The neck joins a grease tank to the pump under it.

Heights count from the pump's shoulder, on which the neck stands.
- Pump: a spigot 221.6 mm across, reaching up 28. An O-ring of 4 mm cord at height 26 seals outward against the neck.
- Four M4 threads in the spigot at height 7, at 45° to the pump's main axes.
- Above: the tank's cone, welded on at height 57, with a bottom opening of 222 and a foot 228 across.
- Load: up to 37 kg of tank and grease, and 30 N m of twist from the paddles in cold grease.
- Grease inside, without pressure; dusty air outside.
- 300 needed each year.

The O-ring decides how this is made. It needs a round bore without a seam, and a rolled and welded ring has one. So the neck is spun from 1.5 mm DC01, which also welds well to the cone.

It is 225 outside and 222 inside, 0.2 a side over the spigot, and 57 high. The lower edge is parted off and faced, so that the neck stands square on the shoulder.

A bead 9 wide and about 3 high, centred at 36.5, stiffens the thin wall between the seal and the weld. It is formed outward and starts at 32, well above the O-ring, so the sealing band stays cylindrical.

Four holes of 4.5 at height 7 take the screws, below the seal, so they can't leak. At 30 N m each screw carries 30 / 0.1125 / 4 = 67 N, which 1.5 mm sheet bears easily.

CAD program (build123d, mm):

```python
"""Tank neck. Spun, so that the bore on which the O-ring seals is round and has no seam."""

from math import cos, radians, sin
from build123d import *

Z = Vector(0, 0, 1)
NECK_BOTTOM = 212
NECK_R = 112.5
TANK_T = 1.5
CONE_BOTTOM = 269
BEAD_H = 3
BEAD_W = 9
NECK_BEAD_Z = 248.5
NECK_SCREW_Z, NECK_HOLE = 219, 4.5


def put(at, way=Z, x=None):
    """The place whose z runs along way."""
    return Plane(origin=at, z_dir=way, x_dir=x).location


def polar(r, angle, z=0):
    return Vector(r * cos(radians(angle)), r * sin(radians(angle)), z)


def radial(r, angle, z):
    """The place on the circle r whose z points outward."""
    return put(polar(r, angle, z), polar(1, angle), polar(1, angle + 90))


def circle(count, start=0):
    return [start + 360 * k / count for k in range(count)]


def outline(points, plane=Plane.XY):
    """A sketch through points (u, v), or (u, v, radius) where the corner is rounded."""
    with BuildSketch(plane) as sketch:
        with BuildLine():
            Polyline(*[p[:2] for p in points], close=True)
        make_face()
        for u, v, radius in (p for p in points if len(p) == 3):
            fillet(sketch.vertices().sort_by_distance((u, v, 0))[0], radius)
    return sketch.sketch


def section(points, zero=0):
    """Half section (r, z) of a round piece whose origin lies at the height zero."""
    return outline([(p[0], p[1] - zero, *p[2:]) for p in points], Plane.XZ)


def folded(points, t, radius):
    """Outline of a sheet t thick that lies left of the line through points, bent with that inner radius."""
    line = [Vector(*p) for p in points]
    normals = [Z.cross(b - a).normalized() for a, b in zip(line, line[1:])]
    near, far = [], []
    for p, m, n in zip(line, [normals[0], *normals], [*normals, normals[-1]]):
        q, turn = p + (m + n) * (t / (1 + m.dot(n))), m.cross(n).Z
        near.append((p.X, p.Y, radius + t * (turn > 0)) if abs(turn) > 1e-6 else (p.X, p.Y))
        far.append((q.X, q.Y, radius + t * (turn < 0)) if abs(turn) > 1e-6 else (q.X, q.Y))
    return near + far[::-1]


def rod(d, z0, z1):
    with BuildPart() as part:
        with Locations((0, 0, (z0 + z1) / 2)):
            Cylinder(d / 2, abs(z1 - z0))
    return part.part


def cut(shape, *places):
    """Takes shape from the piece being built, at each place."""
    with Locations(*(places or [Pos()])):
        add(shape, mode=Mode.SUBTRACT)


NECK_SCREWS = circle(4, 45)
NECK_WALL = NECK_R, CONE_BOTTOM - NECK_BOTTOM, [NECK_BEAD_Z - NECK_BOTTOM]


def beaded_section(r, height, beads):
    """Of a wall of outside radius r with beads rolled outward at those heights."""
    line = [(r, 0), *[p for z in beads for p in ((r, z - BEAD_W / 2), (r + 1.3 * BEAD_H, z), (r, z + BEAD_W / 2))], (r, height)]
    return folded(line, TANK_T, TANK_T)


with BuildPart() as neck:
    revolve(section(beaded_section(*NECK_WALL)), Axis.Z)
    cut(rod(NECK_HOLE, -2 * TANK_T, TANK_T), *[radial(NECK_R, a, NECK_SCREW_Z - NECK_BOTTOM) for a in NECK_SCREWS])

result = neck.part
```
